A counterweight slides on a rod that swings round a drum of 116 mm diameter, and the rod and the weight's inner part need a cover. Distances run along the rod from the drum's axis. The rod is 18 mm thick and steps down to 14 mm at 76 mm. The weight, 94 mm in diameter and 6 kg in all, must come to rest at 88 mm and slides 26 mm outward from there; a 106 mm ring on it starts at 148 mm, and its M8 clamping screw sticks out sideways at 136 mm. At the end of the swing a barrel of 126 mm diameter comes up to 70° from the rod; its axis crosses the drum's, 20 mm to the rod's side, and the half of it that faces the rod begins 35 mm from the drum's axis, measured along the barrel. The cover must clear drum and barrel. It is wiped with disinfectant; 50 a year.

The cover swings with the weight, so it should be light: aluminium, turned from bar to 100 mm outside and 95 mm inside. That leaves 0.5 mm round the weight.

A web between 76 and 88 mm does two jobs. It sits on the rod's step, held by an M5 set screw from the side, and it is the stop for the weight, whose 59 N it passes straight to the step.

The inner end is milled to a saddle of 119 mm diameter, so it reaches up round the drum with 1.5 mm of running gap. Where the barrel comes closest, a second hollow of 129 mm keeps the same gap; without it the two would collide.

The outer end stops at 147.5 mm, just short of the ring. A 10 mm slot, open to that end, lets the M8 screw travel out with the weight.

CAD program (OpenSCAD, mm):

```openscad
// Weight sleeve.

$fn = 240;

ELBOW = 105;
ELBOW_RANGE = [-43, 107];
WEIGHT_ANGLE = 72;    // rod's angle from the barrel at ELBOW, 2 degrees before the end of the swing
WEIGHT_Y = 20;        // rod's offset from the barrel's axis
EDGE = 0.5;
CLEAR_5 = 5.5;
BARREL_D = 126;
DRUM_D = 116;
COLLAR_HORNS = [14, 35];
STALK_SLIDE_D = 14;
WEIGHT_TOP = 88;
WEIGHT_SEAM = 148;
SHROUD_D = 100;
SHROUD_BORE = 95;
SHROUD_TOP = 36;
SHROUD_WEB = 76;
SHROUD_GAP = 1.5;
SHROUD_SLOT = 10;
SHROUD_SCREW_Z = (SHROUD_WEB + WEIGHT_TOP) / 2;
SHROUD_TILT = WEIGHT_ANGLE + ELBOW - ELBOW_RANGE[1];
KNOB_Z = 136;
SHROUD_END = WEIGHT_SEAM - EDGE;
SCREW_SEAT = 21;      // set screw's seat, from the sleeve's axis
eps = 0.01;


// A turned piece, from [diameter, z] corners.
module turned(corners) {
    rotate_extrude()
        polygon([for (c = corners) [c[0] / 2, c[1]]]);
}

// A blind hole down from z = 0, with the drill's point.
module drilled(d, depth) {
    turned([[0, eps], [d, eps], [d, -depth], [0, -depth - 0.3 * d]]);
}

// A round-ended slot that runs out of the tube's end, facing +x.
module end_slot() {
    translate([SHROUD_D / 4, 0, 0])
        rotate([90, 0, 90])
            linear_extrude(SHROUD_D / 2)
                hull()
                    for (z = [KNOB_Z, SHROUD_END + SHROUD_SLOT])
                        translate([0, z]) circle(d = SHROUD_SLOT);
}

module sleeve() {
    difference() {
        turned([
            [SHROUD_BORE, SHROUD_TOP],
            [SHROUD_D, SHROUD_TOP],
            [SHROUD_D, SHROUD_END - EDGE],
            [SHROUD_D - 2 * EDGE, SHROUD_END],
            [SHROUD_BORE + 2 * EDGE, SHROUD_END],
            [SHROUD_BORE, SHROUD_END - EDGE],
            [SHROUD_BORE, WEIGHT_TOP],
            [STALK_SLIDE_D, WEIGHT_TOP],
            [STALK_SLIDE_D, SHROUD_WEB],
            [SHROUD_BORE, SHROUD_WEB]
        ]);

        // room for the drum
        rotate([90, 0, 0])
            cylinder(d = DRUM_D + 2 * SHROUD_GAP, h = 2 * SHROUD_D, center = true);

        // room for the barrel at the end of the swing
        translate([0, -WEIGHT_Y, 0])
            rotate([0, -SHROUD_TILT, 0])
                translate([0, 0, COLLAR_HORNS[1] - SHROUD_GAP])
                    cylinder(d = BARREL_D + 2 * SHROUD_GAP, h = SHROUD_D);

        end_slot();

        // for a set screw
        translate([0, SHROUD_D / 2, SHROUD_SCREW_Z])
            rotate([-90, 0, 0])
                drilled(CLEAR_5, SHROUD_D / 2 - SCREW_SEAT);
        translate([0, STALK_SLIDE_D / 2 - 1, SHROUD_SCREW_Z])
            rotate([-90, 0, 0])
                cylinder(d = 5, h = SCREW_SEAT - STALK_SLIDE_D / 2 + 1 + eps);
    }
}

sleeve();
```
